Design the hub of a driven roller for a machinery skate. Four rollers carry 12 t between them, and each is turned by a gear fixed in its inner end.
- The finished roller is 135 mm in diameter and 120 mm wide. Its elastomer tread is moulded straight onto the core, 6 to 9 mm thick.
- From the inner end comes the gear's ground spigot, 62.05 mm in diameter and 88 mm long. Its key is 14 mm wide and 80 mm long with round ends, and stands 3.5 mm proud.
- At the outer end sits a bearing of 72 mm diameter and 28 mm width, 0.2 mm below the end face. It must run true with the spigot.
- Radial load 29.4 kN. Torque up to 1,100 N m if its neighbour loses grip.
- 1,200 a year.

Torque comes in through the bore and leaves through the rim, so the core is one solid piece of C45, turned to 120 mm. That gives a 7.5 mm tread, in the middle of the allowed range. The rim is knurled and phosphated so that the tread holds.

The bore is 62.00 mm, a 0.05 mm press on the spigot. The bearing's seat is 71.98 mm and 28.2 mm deep. Both are cut in one chucking, which keeps them concentric, and 24 mm of wall stands round the bearing.

The keyway is broached straight through, 14 mm wide and 3.8 mm deep. Its corners reach a radius of 35.5 mm, inside the seat's 36, so the broach never marks the seat.

At 1,100 N m the key pushes with 1,100/0.031 = 35.5 kN on 66 × 3.5 mm, or 154 MPa, before the press fit helps. C45 takes that.

The part in CadQuery (millimetres):

```python
"""Roller core. The gear's spigot fills the bore from below; the outer bearing sits in the top."""

import cadquery as cq

LEAD_IN = 0.5
ROLLER_D = 135
ROLLER_W = 120
TREAD_T = 7.5
CORE_D = ROLLER_D - 2 * TREAD_T
PRESS = 0.02
END_FLOAT = 0.4
ROLLER_BEARING = (35, 72, 28)
SEAT_DEPTH = ROLLER_BEARING[2] + END_FLOAT / 2
SPIGOT_D = 62
ROLLER_KEY = (14, 9, 80, 5.5, 3.8)


def turned(*points):
    """The half section (r, z) of a round piece."""
    return cq.Workplane("XZ").polyline(points).close()


def keyway(bore, key):
    """The section of a hub's keyway, on +x."""
    return cq.Workplane("XY").rect(bore / 2 + key[4], key[0], centered=(False, True))


# The rim is knurled and phosphated to hold the tread; drawn plain
r, bore, seat, half, c = CORE_D / 2, SPIGOT_D / 2, (ROLLER_BEARING[1] - PRESS) / 2, ROLLER_W / 2, LEAD_IN
core = (
    turned((bore + c, -half), (r, -half), (r, half), (seat + c, half), (seat, half - c), (seat, half - SEAT_DEPTH), (bore, half - SEAT_DEPTH), (bore, c - half))
    .revolve(360, (0, 0, 0), (0, 1, 0))
    .cut(keyway(SPIGOT_D, ROLLER_KEY).extrude(half, both=True))
)

result = core
```
